Needed: a fixed post that carries a return roller under the upper run of a rubber track. 800 a year. Distances are from the hull's outer face.

- Inboard it is held by the hull's side plate, 6 mm thick with a 16.3 mm hole. The hull is watertight, with room inside for a nut and sealing washer.
- Outboard a 4 mm side plate has its inner face at 153 mm, with an 11.5 mm hole for an M10 bolt.
- The roller turns on two 6204 bearings (20 mm bore, inner ring 28.6 mm outside) that fill 51 to 65 mm and 115 to 129 mm. Loose sleeves lie between them and from the outer one to the side plate.
- Radial load is 1.2 kN in the roller's middle, at 90 mm, when the vehicle reverses at full pull.
- Mud and water all round.

The post is supported at both ends, so its bending moment is at most 1.2 kN x 90 x 63 / 153 = 44 N m. On the 20 mm journal that is 57 MPa, easy for C45. It is turned from bar on the tailstock, then reversed for the stud.

An M16 stud, 28 mm long, passes through the hull to a nut and sealing washer. A 40 mm collar, 6 mm thick, spreads the clamping on the 6 mm plate and keeps the post square. A relief 13 mm in diameter ends the thread below the collar.

A 28 mm shoulder ends at 51 mm and backs the first bearing's inner ring without touching its outer one. The journal measures 19.99 mm, so the bearings slide on.

The post stops at 152.5 mm, half a millimetre short of the side plate. The M10 bolt, in a thread 22 mm deep, therefore clamps plate, sleeves and inner rings against the shoulder instead of bottoming on the post.

The part in CadQuery (millimetres):

```python
"""Roller post."""

import cadquery as cq

PITCH = {3: 0.5, 4: 0.7, 5: 0.8, 6: 1, 8: 1.25, 10: 1.5, 12: 1.75, 16: 2}
HULL_HALF = 235
TRACK_Y = 325
PLATE_Y = 388
POST_L = PLATE_Y - HULL_HALF
COLLAR_D = 40
COLLAR_T = 6
AXLE_D, SHOULDER_D, SPACER_L = 20, 28, 50
WHEEL_BEARING = (20, 28.6, 47, 14)
BEARING_REACH = SPACER_L / 2 + WHEEL_BEARING[3]


def lathe(corners):
    """Revolves a half section (radius, z) about z."""
    return cq.Workplane("XZ").polyline(corners).close().revolve(360, (0, 0, 0), (0, 1, 0))


def tapped(d, depth):
    """A blind thread down from the origin, drilled three pitches deeper, with the drill's point."""
    drill = round(d - PITCH[d] + 0.01, 1)
    drilled = depth + 3 * PITCH[d]
    return lathe([
        (0, 0),
        (d / 2, 0),
        (d / 2, -depth),
        (drill / 2, -depth),
        (drill / 2, -drilled),
        (0, -drilled - 0.3 * drill),
    ])


# M16 through the hull side
STUD = [(0, -28), (8 - 1.5, -28), (8, -28 + 1.5), (8, -5), (6.5, -5), (6.5, -1), (8, -1), (8, 0)]
COLLAR = [
    (COLLAR_D / 2 - 0.5, 0),
    (COLLAR_D / 2, 0.5),
    (COLLAR_D / 2, COLLAR_T - 0.5),
    (COLLAR_D / 2 - 0.5, COLLAR_T),
]


def wheel_journal():
    """From the shoulder of a fixed axle out to the side plate."""
    shoulder = TRACK_Y - BEARING_REACH - HULL_HALF
    radius = AXLE_D / 2 - 0.005
    end = POST_L - 0.5
    return [
        (SHOULDER_D / 2, shoulder - 0.5),
        (SHOULDER_D / 2 - 0.5, shoulder),
        (radius, shoulder),
        (radius, end - 1),
        (radius - 1, end),
        (0, end),
    ]


post = lathe(STUD + COLLAR + [(SHOULDER_D / 2, COLLAR_T)] + wheel_journal())
post = post.cut(tapped(10, 22).translate((0, 0, POST_L - 0.5)))

result = post
```
